A tree-mounted tapping machine has two open metal hoops round the trunk as guards. Each half of a hoop needs a soft inner face, so that it doesn't scrape the bark as the machine is put on and taken off.

- The hoop half is an arc of 125 degrees, 178.5 mm in inside radius and 25 mm high.
- Angles are measured from the start of the arc. Before it lies a flat with other parts bolted on; keep at least 5 mm of the arc next to it free.
- Two rivet heads, 6.7 mm across and 1.3 mm high, stand on the inside at 62 degrees, 6 mm above and below mid-height. They must not touch the bark.
- Outdoors in sun, rain and latex.
- 80 a year, the same piece for left and right.

The lining only has to cushion, so a thin strip of EPDM will do; it stands sun and rain. It is 2 mm thick, and the 1.3 mm rivet heads sit in two 8 mm holes. A 1.5 mm strip would stand only 0.2 mm above the heads. That is too little: such sheet is commonly sold to ±0.2 mm, and the bark squeezes the rubber besides, so the heads could touch it. At 2 mm, even 0.2 mm under size, the lining stands 0.5 mm above the heads.

The strip is 25 mm high like the hoop and covers 122 degrees. It starts 3 degrees into the arc, 9 mm from the bolted flat, and ends flush with the hoop. The holes therefore lie 59 degrees from its own start. They are symmetrical about mid-height, so one piece turned over fits both sides.

It is cut flat by laser from sheet, about 380 mm long, laid round to the hoop's radius and glued to the hoop's inside over its whole length. The glue must be a waterproof contact adhesive made for EPDM, as ordinary ones hold poorly on it. At 80 a year a cutting die isn't needed.

The model, in build123d:

```python
"""Band lining. Its origin is the centre of the arc, at half its height; it starts toward -y."""

import math
from build123d import *

DRILL_POINT = 118
WALL = 1
BAND_H = 25
BAND_T = 1.5
BAND_R = 180
BAND_SWEEP = 125
BAND_POST_ANGLE = 62
BAND_RIVET_Z = (6.5, 18.5)
LINING_T = 2  # the rivet heads in its holes are 1.3 high
LINING_FROM = 3
LINING_HOLE = 8


def polar(r, angle):
    return r * math.cos(math.radians(angle)), r * math.sin(math.radians(angle))


def seat(at, way):
    """Stands a part at a point with its own z along way."""
    return Location(Plane(at, z_dir=way))


def hole(at, along, d, depth, **more):
    return {"at": tuple(at), "along": tuple(along), "d": d, "depth": depth, **more}


def wall_hole(at, along, d, wall=WALL):
    """Through one wall of a tube, or through a plate."""
    return hole(at, along, d, wall + 0.3 * d + 1)


def drill(holes):
    """Cuts the listed holes in the piece that is being built."""
    for h in holes:
        r = h.get("ream", h["d"]) / 2
        point = r / math.tan(math.radians(DRILL_POINT / 2))
        mouth, steps = r, [(r, h["depth"] - point), (0, h["depth"])]
        if "tap" in h:
            mouth, steps = h["tap"] / 2, [(h["tap"] / 2, h["tap_depth"]), (r, h["tap_depth"]), *steps]
        sink = h.get("countersink", 0) / 2
        rim = [(sink, -1), (sink, 0), (mouth, sink - mouth)] if sink else [(mouth, -1)]
        with BuildSketch(Plane.XZ, mode=Mode.PRIVATE) as half:
            Polygon((0, -1), *rim, *steps, align=None)
        with Locations(seat(h["at"], h["along"])):
            add(Solid.revolve(half.sketch.face(), 360, Axis.Z), mode=Mode.SUBTRACT)


def strip(thickness, run, start=(0, 0), heading=0):
    """The section of a bent strip. Its right-hand face follows run: a number is a straight,
    (angle, inner radius) a bend, which turns left if the angle is positive."""
    here, edges, ends = Vector(start), [], []
    for step in [0, *run]:
        way = Vector(polar(1, heading))
        left = Vector(-way.Y, way.X)
        if isinstance(step, tuple):
            angle, radius = step
            centre = here + left * (radius + thickness if angle > 0 else -radius)
            for p in (here, here + left * thickness):
                edges.append(Edge.make_three_point_arc(*[centre + (p - centre).rotate(Axis.Z, angle * k / 2) for k in range(3)]))
            here, heading = centre + (here - centre).rotate(Axis.Z, angle), heading + angle
        elif step:
            edges += [Edge.make_line(p, p + way * step) for p in (here, here + left * thickness)]
            here += way * step
        ends.append((here, here + Vector(polar(thickness, heading + 90))))
    face = Face(Wire([*edges, Edge.make_line(*ends[0]), Edge.make_line(*ends[-1])]))
    return face if face.normal_at().Z > 0 else -face


LINING_R = BAND_R - BAND_T - LINING_T
LINING_SWEEP = BAND_SWEEP - LINING_FROM

with BuildPart() as lining:
    extrude(strip(LINING_T, [(LINING_SWEEP, LINING_R)], (0, -LINING_R - LINING_T)), BAND_H / 2, both=True)
    way = (*polar(1, BAND_POST_ANGLE - LINING_FROM - 90), 0)
    drill([wall_hole((*polar(LINING_R, BAND_POST_ANGLE - LINING_FROM - 90), z - BAND_H / 2), way, LINING_HOLE, LINING_T) for z in BAND_RIVET_Z])

result = lining.part
```
